Inside a plug's grip, a 14 mm polyurethane-jacketed cable has to be held against a 200 N pull, so that no load reaches its terminations. This part presses the cable onto two toothed ribs in the plastic handle.

Measure from the cable's axis. The teeth lie 6 mm beyond it on the far side. To left and right, at 12.5 mm, stand two bosses whose tops are level with the axis; each has a pilot for a 2.5 mm tapping screw. The jacket should be squeezed to about 12 mm, without being cut.

There is room for 18 mm to each side, 12 mm out from the axis and 10 mm along the cable. The space is not sealed, so damp gets in. Yearly need: 20,000.

A bent strip with a hole at each end does this, and 20,000 a year carries a progressive die. Stainless 304, 1.5 thick, stands the damp without paint.

The strip is 8 wide and 32 long over its feet. The feet sit on the bosses at the axis, and the flat middle rises so that its underside is 6 from the axis. With the teeth 6 on the other side, the jacket closes to 12 when the feet touch down, so the screws can't crush it further. The strip's long edges press about 1 mm into the jacket, and could cut it if they were square. They are rounded by 0.3 on the cable's side, which the die can do, and the burr faces away from the cable.

The flanks lean at 60° and centre the cable. Bends have an inner radius of 1.5, equal to the thickness. The 2.7 holes clear the screws, and their edges stay about 2.5 from the bends, so they remain round. Whether the squeeze holds 200 N is to be tested.

CAD program (FreeCAD, mm):

```python
"""Cable saddle."""

import math
import FreeCAD as App
import Part
from FreeCAD import Vector

SCREW_CLEAR = 2.7
SADDLE_W = 8
SADDLE_T = 1.5
SADDLE_SPAN = 32
SADDLE_SCREW = 12.5
SADDLE_GRIP = 12
SADDLE_ANGLE = 60
SADDLE_ROUND = 0.3
SADDLE_TOP = (SADDLE_GRIP + SADDLE_T) / 2 * math.tan(math.radians(SADDLE_ANGLE / 2))
SADDLE_FOOT = SADDLE_TOP + SADDLE_GRIP / 2 / math.tan(math.radians(SADDLE_ANGLE))

# outline of the right half, from the top of the bridge round to its underside
miter = SADDLE_T / 2 * math.tan(math.radians(SADDLE_ANGLE / 2))
half = [
    (SADDLE_TOP + miter, SADDLE_GRIP / 2 + SADDLE_T),
    (SADDLE_FOOT + miter, SADDLE_T),
    (SADDLE_SPAN / 2, SADDLE_T),
    (SADDLE_SPAN / 2, 0),
    (SADDLE_FOOT - miter, 0),
    (SADDLE_TOP - miter, SADDLE_GRIP / 2),
]
outline = half + [(-x, z) for x, z in reversed(half)]
points = [Vector(x, -SADDLE_W / 2, z) for x, z in outline]
saddle = Part.Face(Part.makePolygon(points + points[:1])).extrude(Vector(0, SADDLE_W, 0))


def bend_edges(shape, heights):
    """Edges across the strip at the given heights, without those at its ends."""
    return [
        e for e in shape.Edges
        if abs(e.CenterOfMass.y) < 1e-4
        and abs(e.CenterOfMass.x) < SADDLE_SPAN / 2 - 1e-4
        and any(abs(e.CenterOfMass.z - z) < 1e-4 for z in heights)
    ]


# inside and outside of the bends, round a centre line of radius 1.5 * SADDLE_T
saddle = saddle.makeFillet(SADDLE_T, bend_edges(saddle, (SADDLE_T, SADDLE_GRIP / 2)))
saddle = saddle.makeFillet(2 * SADDLE_T, bend_edges(saddle, (0, SADDLE_GRIP / 2 + SADDLE_T)))

# long edges on the cable's side, to spare the jacket; the burr goes on the other side
# picked under the bridge, from where the rounding follows the bends to the strip's ends
long_edges = [
    e for e in saddle.Edges
    if abs(e.CenterOfMass.x) < 1e-4 and abs(e.CenterOfMass.z - SADDLE_GRIP / 2) < 1e-4
]
saddle = saddle.makeFillet(SADDLE_ROUND, long_edges)

for x in (SADDLE_SCREW, -SADDLE_SCREW):
    saddle = saddle.cut(Part.makeCylinder(SCREW_CLEAR / 2, SADDLE_T + 2, Vector(x, 0, -1)))

result = saddle
Part.show(result)
```
